- Drives the shoulder of a robot's intake arm. One a year.
- Datum: the arm's mid-plane; distances along the shoulder axis, towards the motor, mm.
- Pinion: 17 teeth, module 1.5, 20 degrees, on a centre distance of 30. Its teeth cover 4.5 to 16.5.
- The arm's plastic root lies against this piece at 4.5, and takes all the torque from it.
- A side frame of the arm stands from 19.5 to 24.5, with a hole of 14.4 that needs support.
- The shaft is 8 across. The bearing's inner ring, 10.2 across, begins at 26.2.
- Torque: 8.6 N m at stall, in both directions, with jolts when the arm meets its stops.
- The arm swings 170 degrees, so the same teeth do all the work.

The centre distance sets the tooth count: 2 × 30 / 1.5 − 17 = 23. At stall the tooth force is 8.6 / 0.01725 = 499 N, and over a 12 mm face the root stress is 499 / (12 × 1.5 × 0.33) = 84 MPa. That rules out printed nylon. Quenched and tempered 42CrMo4 has ample reserve for jolts.

The blank is turned from bar, drilled and reamed to 8 H7, then hobbed on its bore, so that the teeth run true to the shaft.

Two 4 mm dowels on a 22 mm circle carry the torque into the arm's root: 8.6 / 0.022 = 391 N each, 31 MPa in shear. Two M4 threads between them only hold the pieces together.

On the motor's side a 14 mm hub goes through the side frame and centres it to within 0.2 mm. A 10.2 mm step then reaches the bearing, touching only its inner ring.

The model, in FreeCAD:

```python
"""Shoulder gear."""

import math
import FreeCAD as App
import Part
from FreeCAD import Vector

LEAD_IN = 0.4
SHAFT = 8
BEARING_RING = 10.2
TRUSS, TRUSS_IN = 5, 19.5
TRUSS_OUT = TRUSS_IN + TRUSS
SLEEVE_HALF = 26.2
SHOULDER_MODULE = 1.5
GEAR_TEETH = 23
GEAR_FACE = 12
GEAR_BACKLASH = 0.1
GEAR_START = -16.5
GEAR_CIRCLE = 22
ROOT_HUB = 14
GEAR_END = GEAR_START + GEAR_FACE
UP = Vector(0, 0, 1)
DOWN = Vector(0, 0, -1)


def polar(radius, degrees, z=0):
    return Vector(radius * math.cos(math.radians(degrees)), radius * math.sin(math.radians(degrees)), z)


GEAR_DOWELS, GEAR_SCREWS = ([polar(GEAR_CIRCLE / 2, first + a, GEAR_END) for a in (0, 180)] for first in (90, 0))


def gear_face(module, teeth, backlash, phase=0.0, helix=0.0, shift=0.0):
    """Involute teeth of 20 degrees, one of them centred on the angle phase; shift moves the cutter outward."""
    slant = math.cos(math.radians(helix))
    pitch, pressure = module * teeth / 2 / slant, math.atan(math.tan(math.radians(20)) / slant)
    base, tip, root = pitch * math.cos(pressure), pitch + module + shift / 2, pitch - 1.25 * module + shift
    start = max(base, root)

    def half(radius):
        roll = math.acos(min(base / radius, 1))
        return math.degrees(math.pi / 2 / teeth + (shift * math.tan(pressure) - backlash / 2) / pitch + math.tan(pressure) - pressure - math.tan(roll) + roll)

    def arc(*points):
        return Part.Arc(*points).toShape()

    edges = []
    for k in range(teeth):
        middle, step = phase + 360 * k / teeth, 360 / teeth
        flank = (start, (start + tip) / 2, tip)
        if start > root:
            edges.append(Part.makeLine(*(polar(r, middle - half(start)) for r in (root, start))))
        edges.append(arc(*(polar(r, middle - half(r)) for r in flank)))
        edges.append(arc(*(polar(tip, middle + side * half(tip)) for side in (-1, 0, 1))))
        edges.append(arc(*(polar(r, middle + half(r)) for r in reversed(flank))))
        if start > root:
            edges.append(Part.makeLine(*(polar(r, middle + half(start)) for r in (start, root))))
        edges.append(arc(*(polar(root, middle + a) for a in (half(start), step / 2, step - half(start)))))
    return Part.Face(Part.Wire(edges))


def make_shoulder_gear():
    """Two dowels and two screws hold it to the arm's root; its hub reaches through the side frame to the bearing.

    z = 0 is the arm's mid-plane, and the motor lies toward -z: the brief's 4.5 is z = -4.5 here.
    """
    face = gear_face(SHOULDER_MODULE, GEAR_TEETH, GEAR_BACKLASH)
    gear = face.translated(Vector(0, 0, GEAR_START)).extrude(UP * GEAR_FACE)
    start, end = Vector(0, 0, GEAR_START), Vector(0, 0, GEAR_END)
    hub = Part.makeCylinder(ROOT_HUB / 2, TRUSS_OUT + GEAR_START, start, DOWN)
    ring = Part.makeCylinder(BEARING_RING / 2, SLEEVE_HALF + GEAR_START, start, DOWN)
    gear = gear.fuse(hub).fuse(ring).removeSplitter()

    gear = gear.cut(Part.makeCylinder(SHAFT / 2, SLEEVE_HALF, end, DOWN))
    gear = gear.cut(Part.makeCone(SHAFT / 2, SHAFT / 2 + LEAD_IN, LEAD_IN, Vector(0, 0, GEAR_END - LEAD_IN)))
    for spot in GEAR_DOWELS + GEAR_SCREWS:
        gear = gear.cut(Part.makeCylinder(4 / 2, GEAR_FACE, spot, DOWN))
    return gear


result = make_shoulder_gear()
Part.show(result)
```
